- Holds the base servo of a desk robot arm upright on a wooden disc, and a tilting camera in front of it.
- Datum: the servo's vertical axis at the disc's top face; x points to the rear.
- Servo: 24 mm wide and 24 mm high, from x = −9 to 27, its underside at z = 4. Each flank has 4 mm snap-rivet holes at x = 0 and 18, z = 10 and 22. The rivets grip 4 mm, 2 mm of it in the servo.
- A lead of three 1.2 mm wires rises from a plug sunk in each flank, at x = 9, z = 15.5. Both are plugged in before the servo is lowered.
- Disc: 4 mm rivet holes on a 24 mm radius, at 67.5°, 112.5° and 270° from the rear; 2 mm of grip is left for this part.
- Camera holder: 30.6 mm wide, pivot at x = −23, z = 15.5; friction must hold its tilt.
- A ribbon 16 mm wide and 0.3 mm thick runs lengthwise under the servo.
- Load: 0.17 N m of tilt, 0.39 N m about the axis. 400 a year.

One PLA print does both jobs: a 58 mm flange, 2 mm thick, with two upright walls 27 mm high. The walls are 2 mm less 0.1 mm of play beside the servo, so the rivets keep their grip.

The servo stands on two ledges up to z = 4. They are 18 mm apart, which leaves the ribbon 1 mm on each side and 2 mm of height above the flange.

Each wall has a 10 x 8 mm window where the lead comes out. Above it, a groove 6 mm wide leaves 1.2 mm beside the servo and lets the plugged wires slide down with it.

At the front the walls step out to 31 mm apart and become the camera's arms. Their eyes are reamed to 3.95 mm, so a 4 mm slit rivet is tight in them and holds the tilt.

It prints flange down, with supports only under the arms. The flange has a ring of 16 holes, of which three take rivets.

CAD program (build123d, mm):

```python
"""Cradle."""

import math
from build123d import *

GRID = 6
WALL = 2
RIVET_D = 4
RIVET_FLANGE_D = 5.6
SEAT_D = RIVET_D  # reamed after printing, so that a riveted joint has no play
TIGHT_EYE_D = RIVET_D - 0.05  # reamed; the slit rivet is tight in it and keeps the camera module's tilt
FORK_PLAY = 0.1  # on each side of a servo that is pushed into a fork
LEAD_IN = 0.3
SERVO_W = 24
SERVO_NOSE = 9
FLANK_ROW = 18
BAY_X = 9
HALF = SERVO_W / 2
FORK = HALF + FORK_PLAY
WIRE_D = 1.2
FLANGE_D, FLANGE_HOLE_R, FLANGE_HOLES = 58, 24, 16
CRADLE_SEAT, CRADLE_H, CRADLE_BACK, CRADLE_CORNER_R = 4, 27, 23, 3
CRADLE_ROOT_R, CRADLE_SHOULDER_R, LEDGE_W = 1.5, 10, 3
WINDOW_W, WINDOW_H, WINDOW_Z = 10, 8, 19
WIRE_GROOVE_W = 6  # inside the wall over each window: the plugged lead runs in it while the servo is lowered
ARM_FOOT, ARM_END_R, ARM_INNER = 4, 5.5, 15.5
ARM_JOGGLE, ARM_JOGGLE_R = (-10, -15.5), 3
ARM_WINDOW, ARM_WINDOW_R = [(-7.5, 9), (-7.5, 21.5), (-16, 16.5), (-16, 11)], 1
CAMERA_PIVOT_X = -23
CAMERA_PIVOT_Z = 15.5
UP = (Align.CENTER, Align.CENTER, Align.MIN)
DOWN = (Align.CENTER, Align.CENTER, Align.MAX)
FLANK_HOLES = [(x, z) for x in (0, FLANK_ROW) for z in (-GRID, GRID)]
NEAR, FAR = -1, 1


def facing(origin, z_dir, x_dir=(0, 0, 1)):
    return Plane(origin=origin, x_dir=x_dir, z_dir=z_dir).location


CRADLE_SEATS = {s: [facing((x, s * (HALF + WALL), CRADLE_SEAT + HALF + z), (0, s, 0)) for x, z in FLANK_HOLES] for s in (NEAR, FAR)}
CRADLE_EYES = {s: facing((CAMERA_PIVOT_X, s * (ARM_INNER + WALL), CAMERA_PIVOT_Z), (0, s, 0)) for s in (NEAR, FAR)}


def rivet_holes(places, d=SEAT_D):
    """Cutter for holes through one wall, with a lead-in; each place lies on the face that the rivet enters."""
    with BuildPart(mode=Mode.PRIVATE) as cutter:
        with Locations(*places):
            Cylinder(d / 2, WALL, align=DOWN)
            Cone(d / 2, d / 2 + LEAD_IN, LEAD_IN, align=DOWN)
    return cutter.part


def bent_strip(corners, radius):
    """Section of a wall that lies to the left of a line with rounded corners."""
    with BuildSketch(mode=Mode.PRIVATE) as section:
        with BuildLine():
            FilletPolyline(*corners, radius=radius)
            offset(amount=WALL, side=Side.LEFT)
        make_face()
    return section.sketch


arm_tip = CAMERA_PIVOT_X - ARM_END_R - 1
with BuildPart() as cradle:
    with BuildSketch(Plane.XZ) as side:
        with BuildLine():
            Polyline((-SERVO_NOSE, 0), (CRADLE_BACK, 0), (CRADLE_BACK, CRADLE_H), (-SERVO_NOSE, CRADLE_H), close=True)
        make_face()
        fillet(side.vertices().group_by(Axis.X)[-1].sort_by(Axis.Y)[-1], CRADLE_CORNER_R)
        for reach, z in ((1, CRADLE_H), (-1, ARM_FOOT)):  # the arm's edges run from the wall onto its round end
            dx, dz = -SERVO_NOSE - CAMERA_PIVOT_X, z - CAMERA_PIVOT_Z
            touch = math.atan2(dz, dx) + reach * math.acos(ARM_END_R / math.hypot(dx, dz))
            corners = [(CAMERA_PIVOT_X, CAMERA_PIVOT_Z), (-SERVO_NOSE, CAMERA_PIVOT_Z), (-SERVO_NOSE, z),
                       (CAMERA_PIVOT_X + ARM_END_R * math.cos(touch), CAMERA_PIVOT_Z + ARM_END_R * math.sin(touch))]
            Polygon(*corners[::reach], align=None)
        with Locations((CAMERA_PIVOT_X, CAMERA_PIVOT_Z)):
            Circle(ARM_END_R)
        fillet(side.vertices().group_by(Axis.Y)[-1].sort_by(Axis.X)[0], CRADLE_SHOULDER_R)
        with Locations((BAY_X, WINDOW_Z)):
            RectangleRounded(WINDOW_W, WINDOW_H, 0.5, mode=Mode.SUBTRACT)
        with BuildLine():
            FilletPolyline(*ARM_WINDOW, radius=ARM_WINDOW_R, close=True)
        make_face(mode=Mode.SUBTRACT)
    extrude(amount=FLANGE_D / 2)
    plan = bent_strip([(CRADLE_BACK + 1, -HALF), (ARM_JOGGLE[0], -HALF), (ARM_JOGGLE[1], -ARM_INNER), (arm_tip, -ARM_INNER)], ARM_JOGGLE_R)
    extrude(plan, amount=CRADLE_H, dir=(0, 0, 1), mode=Mode.INTERSECT)
    with Locations((-SERVO_NOSE, -FORK, CRADLE_SEAT)):  # play for the servo
        Box(SERVO_NOSE + CRADLE_BACK, FORK_PLAY, CRADLE_H, align=Align.MIN, mode=Mode.SUBTRACT)
    with Locations((BAY_X, -HALF, WINDOW_Z)):
        Box(WIRE_GROOVE_W, WIRE_D, CRADLE_H, align=(Align.CENTER, Align.MAX, Align.MIN), mode=Mode.SUBTRACT)
    with Locations((FLANK_ROW / 2, -HALF, 0)):  # ledge that the servo stands on
        Box(FLANK_ROW, LEDGE_W, CRADLE_SEAT, align=(Align.CENTER, Align.MIN, Align.MIN))
    with BuildSketch(Plane.YZ.offset(-SERVO_NOSE)):
        with Locations((-HALF - WALL, 0)):  # fillet at the wall's root
            Rectangle(CRADLE_ROOT_R, WALL + CRADLE_ROOT_R, align=(Align.MAX, Align.MIN))
        with Locations((-HALF - WALL - CRADLE_ROOT_R, WALL + CRADLE_ROOT_R)):
            Circle(CRADLE_ROOT_R, mode=Mode.SUBTRACT)
    extrude(amount=SERVO_NOSE + CRADLE_BACK)
    with BuildSketch(Plane.YZ.offset(-SERVO_NOSE - 1)), Locations((-FORK, CRADLE_H)):  # leads the servo in
        RegularPolygon(2 * LEAD_IN, 4)
    extrude(amount=FLANGE_D, mode=Mode.SUBTRACT)
    add(rivet_holes(CRADLE_SEATS[NEAR]), mode=Mode.SUBTRACT)
    add(rivet_holes([CRADLE_EYES[NEAR]], TIGHT_EYE_D), mode=Mode.SUBTRACT)
    mirror(about=Plane.XZ)
    Cylinder(FLANGE_D / 2, WALL, align=UP)
    seats = [Pos(0, 0, WALL) * at for at in PolarLocations(FLANGE_HOLE_R, FLANGE_HOLES)]
    add(rivet_holes(seats), mode=Mode.SUBTRACT)
    with Locations(*seats):
        Cylinder(RIVET_FLANGE_D / 2, CRADLE_ROOT_R, align=UP, mode=Mode.SUBTRACT)

result = cradle.part
```
